The part joins the left knee drive to the adjustable lower leg. From the knee axis, x is rearward and y up; height is outward from the plane that the calf needs free.

- Drive output face at height 8: a 36 mm pilot standing 3 proud, a 4 mm dowel 5 proud at y −24, and eight M5 threads on a 48 circle. A ring round it, 96 across, comes down to 8.5. Beyond the ring the drive's housing, 100 wide, comes down to 13.
- A fixed 6 mm stop pin reaches in to height 3.5, at radius 43. It is 45° above the front horizontal, and must limit the knee to 0 to 110°, softly at first.
- Lower-leg bar: 36 × 12, with its top 25 mm widened to 40. Middle at x 40, heights 4.2 to 16.2. Its top travels from y −130 to −230, with M5 threads every 10 mm along its middle, from 48 to 158 below its top. A 4 mm lid closes it in from the calf's side.
- Ankle parts come up to y −315.
- Shin support: two M5 into a front face at x −52, y −119 and −131, height 7.
- Calf strap: the plate on its end, 14 wide and 34 high, is centred on x −16.5, y −105. It stands up to height 1, and its two rivets up to 3.4.

Peak torque 110 N m, at walking rhythm. 50 a year.

Torque at every step and a long, thin shape call for 7075-T6, milled from plate. At 50 a year a forging die wouldn't pay.

The head is 8 thick, which just fits under the drive's ring. The pilot centres it and eight countersunk M5 clamp it, flush on the calf's side. An arc slot, 5 deep, takes the stop pin and has room for a soft buffer at each end. Its 3 mm floor also keeps the pin from dropping out.

Below the head the link thickens to 12 and then 20, and cranks back so that its sleeve is centred on x 40. The sleeve is 56 wide and has 0.1 of play on each side of the bar. Two screws through its 3.8 mm outer wall draw the bar tight. A step in the channel catches the bar's wide top at the longest setting, where 75 mm is still held.

A pocket lightens the crank, and gives the calf strap's plate and rivets their room. Apart from the ends of the stop slot, inside corners of at least 3.2 let a 6 mm cutter through.

The model, in CadQuery:

```python
"""Left shank link."""

import math
import cadquery as cq

SHANK, ANKLE_SETBACK = 430, 40
KNEE_RANGE = (0, 110)
SHANK_TRAVEL = (-70, 30)
SLANT = math.tan(math.radians(18))  # slope of the thick part's top edge and of the crank's edges
HEAD_T, HEAD_R = 8, 48  # the link's head on the output
PILOT_D = 36
PILOT_H = 3
OUTPUT_PCD = 48
DOWEL_D = 4
DOWEL_L = 10
STOP_R = 43
STOP_ANGLE = 135
STOP_D = 6
BUFFER_D = 4
STOP_SLOT_Z = 3
OVERRUN = 0.7
LINK_T, NECK_T, LID_T, EDGE = 20, 12, 4, 1.5
BAR_W, BAR_T, BAR_EAR, EAR_RAMP, PLAY = 36, 12, 2, 3.5, 0.1  # the ears keep a slider in its sleeve
BAR_Z = LID_T + 2 * PLAY
CORNER = 3.2  # inside corners take a 6 mm cutter
SHANK_FRONT, SHANK_W, SHANK_STEP, SHANK_END, SHANK_LID = -52, 56, -72, -305, -140
CRANK_TOP, CRANK_UNDER = -102, -166
SHANK_BAR_TOP, SHANK_BAR_EARS = 230, 205  # above the ankle
SHANK_LOCKS = [(ANKLE_SETBACK, -278), (ANKLE_SETBACK, -288)]
SHANK_LID_HOLES = [(ANKLE_SETBACK + x, y) for x in (-23.5, 23.5) for y in (-172, -235, -292)]
SHIN_Y = -125
THREADS = {3: (0.5, 3.4, 5.5, 2.5), 4: (0.7, 4.5, 7, 3), 5: (0.8, 5.5, 8.5, 4), 6: (1, 6.6, 10, 5), 8: (1.25, 9, 13, 6)}
LEAD_IN = 0.4


def polar(r, angle, centre=(0, 0)):
    return centre[0] + r * math.cos(math.radians(angle)), centre[1] + r * math.sin(math.radians(angle))


def plate(corners, start, end):
    """A polygon extruded between two heights; a corner's third number is its radius."""
    body = cq.Workplane("XY", origin=(0, 0, start)).polyline([c[:2] for c in corners]).close().extrude(end - start)
    for x, y, r in [c for c in corners if len(c) > 2]:
        corner = cq.selectors.NearestToPointSelector((x, y, (start + end) / 2))
        body = body.edges("|Z").edges(corner).fillet(r)
    return body


def arc_band(r, angles, width, start, end):
    """A round-ended band on a circle, between two angles and two heights."""
    first, last = angles
    middle, half = (first + last) / 2, width / 2
    return (
        cq.Workplane("XY", origin=(0, 0, start))
        .moveTo(*polar(r + half, first))
        .threePointArc(polar(r + half, middle), polar(r + half, last))
        .threePointArc(polar(half, last + 90, polar(r, last)), polar(r - half, last))
        .threePointArc(polar(r - half, middle), polar(r - half, first))
        .threePointArc(polar(half, first - 90, polar(r, first)), polar(r + half, first))
        .close()
        .extrude(end - start)
    )


def turned(profile):
    """A profile of (radius, z) revolved about the z axis."""
    return cq.Workplane("XZ").polyline(profile).close().revolve(360, (0, 0), (0, 1))


def tapped(d, depth):
    """A tapped hole, upward from the origin, whose drill goes on to its point."""
    core = d - THREADS[d][0]
    deep = depth + max(1.6 * (d - core), 0.8)
    return turned([(0, 0), (d / 2, 0), (d / 2, depth), (core / 2, depth), (core / 2, deep), (0, deep + 0.18 * core)])


OUTPUT_HOLES = [polar(OUTPUT_PCD / 2, 22.5 + k * 45) for k in range(8)]
OUTPUT_DOWEL = [(0, -OUTPUT_PCD / 2)]
SLEEVE_FLOOR = BAR_Z + BAR_T  # the lock screws draw the slider against it
KNEE_STOPS = sorted(STOP_ANGLE - angle for angle in KNEE_RANGE)


def past(stops, by, r=STOP_R):
    """The angles that lie this far beyond both stops."""
    gap = 2 * math.degrees(math.asin(by / 2 / r))
    return stops[0] - gap, stops[1] + gap


def head_tangent(x, y):
    """Where the link's front edge, coming from (x, y), touches its head."""
    return polar(HEAD_R, math.degrees(math.atan2(y, x) - math.acos(HEAD_R / math.hypot(x, y))))


SHANK_X = (ANKLE_SETBACK - SHANK_W / 2, ANKLE_SETBACK + SHANK_W / 2)
SHIN_SCREW_DEPTH = 12
SHIN_SCREWS = [(SHANK_FRONT, SHIN_Y + y, 7) for y in (-6, 6)]

front, (inner, rear) = SHANK_FRONT, SHANK_X
shoulder = (front, SHANK_STEP - front * SLANT)
crank = [
    (0, CRANK_TOP, 6.5),
    (rear, CRANK_TOP - rear * SLANT, 3),
    (rear, SHANK_END + 4, 3),
    (inner, SHANK_END - 4, 3),
    (inner, CRANK_UNDER, 6.5),
    (front, CRANK_UNDER + (inner - front) * SLANT, 3),
]

# the thick part, and the neck with the head
link = plate([(*shoulder, 3), (0, SHANK_STEP, 3), *crank], 0, LINK_T).faces(">Z").edges().chamfer(EDGE)
touch = head_tangent(*shoulder)
neck = (
    cq.Workplane("XY")
    .moveTo(*touch)
    .lineTo(*shoulder)
    .lineTo(front, -90)
    .lineTo(0, -90)
    .lineTo(0, -HEAD_R)
    .threePointArc((HEAD_R, 0), touch)
    .close()
    .extrude(NECK_T)
    .edges("|Z")
    .edges(cq.selectors.NearestToPointSelector((0, -HEAD_R, NECK_T / 2)))
    .fillet(10)
)
link = link.union(neck)
link = link.cut(plate([(-70, -HEAD_R - 1), (70, -HEAD_R - 1), (70, 70), (-70, 70)], HEAD_T, NECK_T))

# the stop slot: at each end the pin squeezes a buffer, and then meets metal
link = link.cut(arc_band(STOP_R, past(KNEE_STOPS, OVERRUN), STOP_D + 0.6, STOP_SLOT_Z, HEAD_T))
link = link.cut(arc_band(STOP_R, past(KNEE_STOPS, (STOP_D + BUFFER_D) / 2), BUFFER_D + 0.2, STOP_SLOT_Z, HEAD_T))
# a pocket in the idle part of the head
link = link.cut(arc_band(40, (-58, KNEE_STOPS[0] - 28), 11, STOP_SLOT_Z, HEAD_T))

# the output face: pilot, dowel, eight screws
pilot_floor = HEAD_T - PILOT_H - 0.3
link = link.cut(
    turned([
        (0, HEAD_T),
        (PILOT_D / 2 + LEAD_IN, HEAD_T),
        (PILOT_D / 2, HEAD_T - LEAD_IN),
        (PILOT_D / 2, pilot_floor),
        (0, pilot_floor),
    ])
)
link = (
    link.copyWorkplane(cq.Workplane("XY", origin=(0, 0, HEAD_T)))
    .pushPoints(OUTPUT_DOWEL)
    .cskHole(DOWEL_D + 0.1, DOWEL_D + 0.7, 90, DOWEL_L / 2 + 0.5)  # blind, to keep the dowel in
)
link = (
    link.copyWorkplane(cq.Workplane(cq.Plane((0, 0, 0), (1, 0, 0), (0, 0, -1))))
    .pushPoints(OUTPUT_HOLES)
    .cskHole(THREADS[5][1], 2.24 * 5, 90)
)

# the lid's recess
link = link.cut(
    plate([
        (inner - 0.2, SHANK_LID + 0.2, CORNER),
        (rear + 10, SHANK_LID + 0.2),
        (rear + 10, SHANK_END - 20),
        (inner - 10, SHANK_END - 20),
        (inner - 10, CRANK_UNDER),
        (inner - 0.2, CRANK_UNDER),
    ], 0, LID_T)
)

# the slider's channel, with room for its ears
shortest, longest = [SHANK + step for step in SHANK_TRAVEL]
half, wide = BAR_W / 2 + PLAY, BAR_W / 2 + BAR_EAR + PLAY
ears, top = SHANK_BAR_EARS - longest + 0.17, SHANK_BAR_TOP - shortest
link = link.cut(
    plate([
        (ANKLE_SETBACK + half, SHANK_END - 20),
        (ANKLE_SETBACK + half, ears, CORNER),
        (ANKLE_SETBACK + wide, ears + EAR_RAMP, CORNER),
        (ANKLE_SETBACK + wide, top, CORNER),
        (ANKLE_SETBACK - wide, top, CORNER),
        (ANKLE_SETBACK - wide, ears + EAR_RAMP, CORNER),
        (ANKLE_SETBACK - half, ears, CORNER),
        (ANKLE_SETBACK - half, SHANK_END - 20),
    ], 0, SLEEVE_FLOOR)
)

# the pocket in the crank
link = link.cut(
    cq.Workplane("XY")
    .polyline([(-44, -76), (-8, -85), (-8, -109), (12, -115), (12, -157), (-33, -142), (-33, -106), (-44, -102)])
    .close()
    .extrude(SLEEVE_FLOOR)
    .edges("|Z")
    .fillet(6.5)
)

# lock, lid and shin screws
link = (
    link.copyWorkplane(cq.Workplane("XY", origin=(0, 0, LINK_T)))
    .pushPoints(SHANK_LOCKS)
    .hole(THREADS[5][1], LINK_T - SLEEVE_FLOOR)
)
for x, y in SHANK_LID_HOLES:
    link = link.cut(tapped(3, 7.5).translate((x, y, LID_T)))
for place in SHIN_SCREWS:
    link = link.cut(tapped(5, SHIN_SCREW_DEPTH).rotate((0, 0, 0), (0, 1, 0), 90).translate(place))

result = link
```
